Where a quick-release front hub meets the fork, the clamped face has to keep the wheel from creeping in open slots, against tips of either steel or aluminium. The part sits on an aluminium end cap, against a flat shoulder 18.5 mm across and round a 12.03 mm spigot that stands 1.5 mm out from it; the fork's face lies 1.7 mm from the same shoulder, and the skewer clamps with 4 to 7 kN. It is out in rain and road spray, must not come loose from the cap when the wheel is removed, and 100,000 are needed a year.

Teeth that must mark steel tips have to be hard, so the ring is C45, hardened and tempered, with zinc plating against rain. The quantity pays for a die: the ring is blanked from 1.6 mm strip, then sized and coined to 1.7 mm with its teeth in one closed die.

There are 50 radial vee gaps, about 0.38 mm deep near the rim and 0.26 mm at the bore. Their open flanks let the punch come away. The crests between them make up only about 14 percent of the toothed face, which concentrates the skewer's force. A 0.5 mm radius rounds the outer edge.

The ring is 18.5 mm across, to match the shoulder. The 12 mm bore is 0.03 mm smaller than the spigot and holds by that press fit alone. Hardening moves the bore, so it is ground afterwards. At 1.7 mm thick the ring stands 0.2 mm proud of the spigot, and the fork meets steel first.

The model, in CadQuery:

```python
"""Serrated ring."""

import cadquery as cq

RING_D, RING_BORE, RING_T, RING_EDGE_R = 18.5, 12, 1.7, 0.5
TEETH, TOOTH_DEPTH, GAP_W = 50, 0.4, 1  # depth and width of a gap at the rim


def tooth_gap():
    """One vee between two teeth; it tapers toward the axis."""
    a = (RING_D / 2, -GAP_W / 2, RING_T)
    b = (RING_D / 2, 0, RING_T - TOOTH_DEPTH)
    c = (RING_D / 2, GAP_W / 2, RING_T)
    tip = (0, 0, RING_T)
    faces = [
        cq.Face.makeFromWires(cq.Wire.makePolygon(points, close=True))
        for points in ([a, b, c], [a, tip, b], [b, tip, c], [c, tip, a])
    ]
    return cq.Solid.makeSolid(cq.Shell.makeShell(faces))


ring = (
    cq.Workplane("XY")
    .circle(RING_D / 2)
    .circle(RING_BORE / 2)
    .extrude(RING_T)
    .faces(">Z")
    .edges(cq.selectors.RadiusNthSelector(-1))
    .fillet(RING_EDGE_R)
)

gap = tooth_gap()
gaps = (
    cq.Workplane("XY")
    .polarArray(0, 0, 360, TEETH)
    .eachpoint(lambda loc: gap.moved(loc))
)

result = ring.cut(gaps)
```
